Two identical pieces, clamped face to face on a rod, form the piston of a boat toilet's pump. This is one of them. Datum: the mating face, on the rod's axis.
- Cylinder: plastic, bored to 50 mm.
- Seal: one nitrile O-ring, 41 mm bore, 5 mm cord, held between the two pieces; it should be squeezed about 12 %.
- Rod: 3/8-16 UNC thread, 9.5 mm outside.
- Nuts: one on each outer face, 14.3 mm across flats. The pair may take up 12 mm between them.
- 200 N along the rod, either way; waste on one side, sea water on the other.
- Each pump takes two, so 20,000 a year.

Splitting the piston at the O-ring removes the undercut a groove would need, so a simple two-part mould makes each piece. I choose acetal: it slides on plastic, hardly swells in water and holds its size.

Each piece is 6 mm thick, which uses the 12 mm between the nuts. Its outer rim is set back 3 mm from the mating face, so two of them leave a groove 6 mm wide. The groove's floor is 4.4 mm from the cylinder wall, and the 5 mm cord is squeezed by 0.6 mm, or 12 %. The rim is 49.5 mm across and clears the bore by 0.25 mm all round, so the O-ring does the rubbing.

A hub 16 mm across carries the nuts' clamping straight through. Between hub and groove a 3 mm deep recess keeps the section even, so the piece doesn't sink or warp.

CAD program (CadQuery, mm):

```python
"""Piston half. Two of these, face to face, leave the O-ring's groove between their rims."""

import cadquery as cq

BORE = 50
THREAD_D = 9.525
HALF_H = 6

step, groove = HALF_H / 2, BORE / 2 - 4.4

result = (
    cq.Workplane("XZ")
    .polyline([
        (THREAD_D / 2 + 0.2, 0),
        (8, 0),
        (8.3, step),
        (groove - 3.1, step),
        (groove - 2.8, 0),
        (groove, 0),
        (groove, step),
        (BORE / 2 - 0.25, step),
        (BORE / 2 - 0.25, HALF_H - 0.6),
        (BORE / 2 - 0.6, HALF_H),
        (THREAD_D / 2 + 0.1, HALF_H),
    ])
    .close()
    .revolve(360, (0, 0, 0), (0, 1, 0))
)
```
